The power cable of a servo motor enters through a window in the frame's flat top. This part covers it and holds the cable. Origin: the frame's top, midway between two M2 threads 26 mm apart across the motor; x runs forward.

- Window: x -5.2 to -12.8, 14 wide. Earth screw at x -9.7, 11 to one side, 3.4 high.
- The frame ends at x -16.5; the housing behind may sit slightly higher or lower.
- Rubber seal: x -16.2 to 13.3, 34.6 wide, 1.2 thick, to be squeezed to 0.9. It has a block, 4 long and 11 wide, that grips the cable near the front.
- Cable: 7.2 across, axis 4.9 high, leaving forward. A hexagonal ferrule crimped on it, 9 across flats and 3.5 long, sits at x 4.
- Pull, push or twist on the cable must not reach the plugs inside.
- Height: 20 at most. IP65, flame-retardant, 100,000 a year.

Cable anchor, seal pressure and cover can all be one moulding in flame-retardant, glass-filled PBT. It is 32 long and 35 wide, stands 12.7 above the frame, and has 1.8 mm walls.

Two bulkheads, 1.4 thick at the rim, stand either side of the ferrule with 0.15 play there. They thicken upward for draft, which leaves 0.06 at the ferrule's top. Both are forked, so the jacket passes and the 9 mm hexagon does not. That takes pull and push, and two small ribs over the ferrule stop it turning. Two side walls close on the rubber block and press it round the cable.

Pads 0.9 high at the screws limit the squeeze of the seal. At the rear an inner rib presses the seal on the frame alone; behind it the cap overhangs the joint but stays 0.3 clear, so a step there cannot lift it.

The cap parts at its rim. The cable's arch is open downward and its flanks lean 3°, so the core can form it without a slide.

CAD program (FreeCAD, mm):

```python
"""Power cap."""

import math
import FreeCAD as App
import Part
from FreeCAD import Vector

CLEAR = {2: 2.4, 2.5: 2.9, 3: 3.4}  # clearance holes
SEAM_AT = 72
GASKET_GAP = 0.9
DRAFT = 1
SHUT_OFF = 3  # lean of the cable arch's flanks, where the mould's halves shut on each other
CAP_AT, CAP_FRONT, CAP_REAR, CAP_W, CAP_H = 55.5, 13.5, 18.5, 35, 12.7
CAP_SHOULDER, CAP_SIDE_IN, CAP_REAR_IN, CAP_WALL = 5.6, 2.5, 8, 1.8
CAP_CORNER_R = 0.6
CAP_INSIDE_R, CAP_ROOF_R, CAP_ROOT_R = 1.2, CAP_WALL / 2, 0.5  # inside: up the corners, round the roof, at the roots of ribs and wells
CAP_SCREWS, CAP_NOTCH, CAP_PAD = 26, 7, 4
POWER_CABLE, CABLE_Z = 7.2, 4.9
ARCH_R = POWER_CABLE / 2 + 0.2
GRIP = (4, 11)
CRADLE_T, CRADLE_SQUEEZE = 1.2, 0.2  # two walls that close on the grip's sides
FERRULE = (9, 3.5)
FERRULE_X = 4
BULKHEAD_T, BULKHEAD_PLAY = 1.4, 0.15  # two forked walls take the ferrule's pull and push
SEAL_REAR, SEAL_RIB = SEAM_AT - CAP_AT - 0.3, (1.5, 0.7)  # the seal closes on the frame alone, under a rib: thick, and in from its edge
SKIRT_GAP = 0.3  # behind the seal the cap stands clear of the brake housing
CAP_SEAT = 4.9
CAP_SEAT_D = 5.3


def polar(radius, angle):
    return radius * math.cos(math.radians(angle)), radius * math.sin(math.radians(angle))


def tan(angle):
    return math.tan(math.radians(angle))


def rounded_rectangle(x0, x1, half_width, radius, z):
    """A wire from x0 to x1, centred on the x axis."""
    y0, y1 = -half_width, half_width
    k = radius * (1 - math.sqrt(0.5))

    def line(a, b):
        return Part.LineSegment(Vector(*a, z), Vector(*b, z)).toShape()

    def arc(a, b, c):
        return Part.Arc(Vector(*a, z), Vector(*b, z), Vector(*c, z)).toShape()

    return Part.Wire([
        line((x0 + radius, y0), (x1 - radius, y0)),
        arc((x1 - radius, y0), (x1 - k, y0 + k), (x1, y0 + radius)),
        line((x1, y0 + radius), (x1, y1 - radius)),
        arc((x1, y1 - radius), (x1 - k, y1 - k), (x1 - radius, y1)),
        line((x1 - radius, y1), (x0 + radius, y1)),
        arc((x0 + radius, y1), (x0 + k, y1 - k), (x0, y1 - radius)),
        line((x0, y1 - radius), (x0, y0 + radius)),
        arc((x0, y0 + radius), (x0 + k, y0 + k), (x0 + radius, y0)),
    ])


def rectangle(x0, x1, half_width, z):
    """A wire with sharp corners from x0 to x1, centred on the x axis."""
    return Part.makePolygon([Vector(x0, -half_width, z), Vector(x1, -half_width, z),
                             Vector(x1, half_width, z), Vector(x0, half_width, z),
                             Vector(x0, -half_width, z)])


def slot_solid(y, separation, width, z, height):
    """A slot along y that widens upwards by the draft."""
    y0, y1 = y - separation / 2, y + separation / 2
    wires = []
    for level, r in [(z, width / 2), (z + height, width / 2 + height * tan(DRAFT))]:
        a, b = Vector(r, y0, level), Vector(r, y1, level)
        c, d = Vector(-r, y1, level), Vector(-r, y0, level)
        wires.append(Part.Wire([
            Part.LineSegment(a, b).toShape(),
            Part.Arc(b, Vector(0, y1 + r, level), c).toShape(),
            Part.LineSegment(c, d).toShape(),
            Part.Arc(d, Vector(0, y0 - r, level), a).toShape(),
        ]))
    return Part.makeLoft(wires, True, True)


def cap_solid(wall=0, corner=CAP_CORNER_R):
    """The cap's outside, or with a wall the room in it."""
    lean = (CAP_SHOULDER - GASKET_GAP) * tan(DRAFT)
    levels = [(GASKET_GAP, 0, 0, 0), (CAP_SHOULDER - 0.4 * wall, lean, lean, lean),
              (CAP_H - wall, 2.5 * lean, CAP_REAR_IN - 0.6 * wall, CAP_SIDE_IN - 0.3 * wall)]
    wires = [rounded_rectangle(-CAP_REAR + rear + wall, CAP_FRONT - front - wall,
                               CAP_W / 2 - side - wall, corner, z)
             for z, front, rear, side in levels]
    return Part.makeLoft(wires, True, True)


def cap_notches(wall=0):
    """The two open wells that the screws stand in, or with a wall the plastic round them."""
    return Part.Compound([slot_solid(side * (CAP_SCREWS + 6) / 2, 6, CAP_NOTCH - 0.2 + 2 * wall,
                                     CAP_SHOULDER - wall, CAP_H)
                          for side in (-1, 1)])


CRADLE_X = FERRULE_X - FERRULE[1] / 2 - BULKHEAD_PLAY - BULKHEAD_T


def cap_arch(reach):
    """The arch that the cable leaves by, from the cradle to that far before the cap."""
    x = CAP_FRONT + reach
    touch_y, touch_z = polar(ARCH_R, SHUT_OFF)
    touch_z += CABLE_Z
    foot = touch_y + (touch_z - GASKET_GAP) * tan(SHUT_OFF)
    left, right = Vector(x, -touch_y, touch_z), Vector(x, touch_y, touch_z)
    flanks = Part.makePolygon([left, Vector(x, -foot, GASKET_GAP), Vector(x, foot, GASKET_GAP), right])
    crown = Part.Arc(right, Vector(x, 0, CABLE_Z + ARCH_R), left).toShape()
    face = Part.Face(Part.Wire(flanks.Edges + [crown]))
    return face.extrude(Vector(CRADLE_X - 1 - CAP_FRONT - reach, 0, 0))


def cap_ribs():
    """The cradle of grip and ferrule, its two bulkheads, and the rib over the seal."""
    inner = GRIP[1] / 2 - CRADLE_SQUEEZE
    outer = inner + CRADLE_T
    bulkhead_front = 2 * FERRULE_X - CRADLE_X
    seal_x = SEAL_RIB[1] - SEAL_REAR
    cradle, cell, seal = [], [], []
    for z, grow in [(GASKET_GAP, 0), (GASKET_GAP + CAP_H, CAP_H * tan(0.6))]:
        rear, front = CRADLE_X - grow, CAP_FRONT + grow
        middle = bulkhead_front + grow
        y_in, y_out = inner - grow, outer + grow
        points = [(rear, -y_out), (front, -y_out), (front, -y_in), (middle, -y_in),
                  (middle, y_in), (front, y_in), (front, y_out), (rear, y_out), (rear, -y_out)]
        cradle.append(Part.makePolygon([Vector(x, y, z) for x, y in points]))
        cell.append(rectangle(CRADLE_X + BULKHEAD_T + grow, bulkhead_front - BULKHEAD_T - grow, y_in, z))
        seal.append(rectangle(seal_x - grow, seal_x + SEAL_RIB[0] + grow, CAP_W / 2 + grow, z))
    walls = Part.makeLoft(cradle, True, True).cut(Part.makeLoft(cell, True, True))
    return Part.Compound(walls.Solids + [Part.makeLoft(seal, True, True)])


def cap_room():
    wells, ribs = cap_notches(CAP_WALL), cap_ribs()
    hollow = cap_solid(CAP_WALL, CAP_INSIDE_R)
    roof = [e for e in hollow.Edges if e.CenterOfMass.z > CAP_H - CAP_WALL - 0.01]
    hollow = hollow.makeFillet(CAP_ROOF_R, roof)
    room = hollow.cut([wells, ribs])

    # the roots are the edges where ribs and wells run into the hollow
    old_edges = Part.Compound(hollow.Edges + wells.Edges + ribs.Edges)
    roots = []
    for edge in room.Edges:
        middle = edge.valueAt((edge.FirstParameter + edge.LastParameter) / 2)
        if middle.z > GASKET_GAP + 0.1 and Part.Vertex(middle).distToShape(old_edges)[0] > 1e-3:
            roots.append(edge)
    room = room.makeFillet(CAP_ROOT_R, roots)

    for side in (-1, 1):  # screw bosses
        room = room.cut(slot_solid(side * (CAP_SCREWS + 4) / 2, 4, CAP_PAD + 1.6,
                                   GASKET_GAP, CAP_SHOULDER - GASKET_GAP - 1))
    for side in (-1, 1):  # two ribs keep the ferrule from turning
        length = FERRULE[1] + 1
        corner = Vector(FERRULE_X - length / 2, side * 3.6 / 2 - CRADLE_T / 2, CABLE_Z + FERRULE[0] / 2 + 0.1)
        room = room.cut(Part.makeBox(length, CRADLE_T, CAP_WALL, corner))
    return room.fuse(cap_arch(1))


cap = cap_solid()
cap = cap.makeFillet(0.5, [e for e in cap.Edges if e.CenterOfMass.z > CAP_H - 0.01])
cap = cap.cut(cap_notches())
cap = cap.cut(cap_room())

# skirt behind the seal
lean = (GASKET_GAP - SKIRT_GAP) * tan(DRAFT)
skirt = Part.makeLoft([
    rounded_rectangle(-CAP_REAR, -CAP_REAR + CAP_WALL, CAP_W / 2, CAP_CORNER_R, GASKET_GAP),
    rounded_rectangle(-CAP_REAR + lean, -CAP_REAR + CAP_WALL - lean, CAP_W / 2 - lean,
                      CAP_CORNER_R - lean, SKIRT_GAP),
], True, True)
cap = cap.fuse(skirt)

for y in (-CAP_SCREWS / 2, CAP_SCREWS / 2):  # pads that limit the seal's squeeze
    cap = cap.fuse(Part.makeCylinder(CAP_PAD / 2, GASKET_GAP, Vector(0, y, 0)))
    cap = cap.cut(Part.makeCone(CLEAR[2] / 2 - 0.05, CLEAR[2] / 2 + 0.05, CAP_SHOULDER, Vector(0, y, 0)))
    cap = cap.cut(Part.makeCylinder(CAP_SEAT_D / 2, CAP_SHOULDER - CAP_SEAT, Vector(0, y, CAP_SEAT)))

result = cap.removeSplitter()
Part.show(result)
```
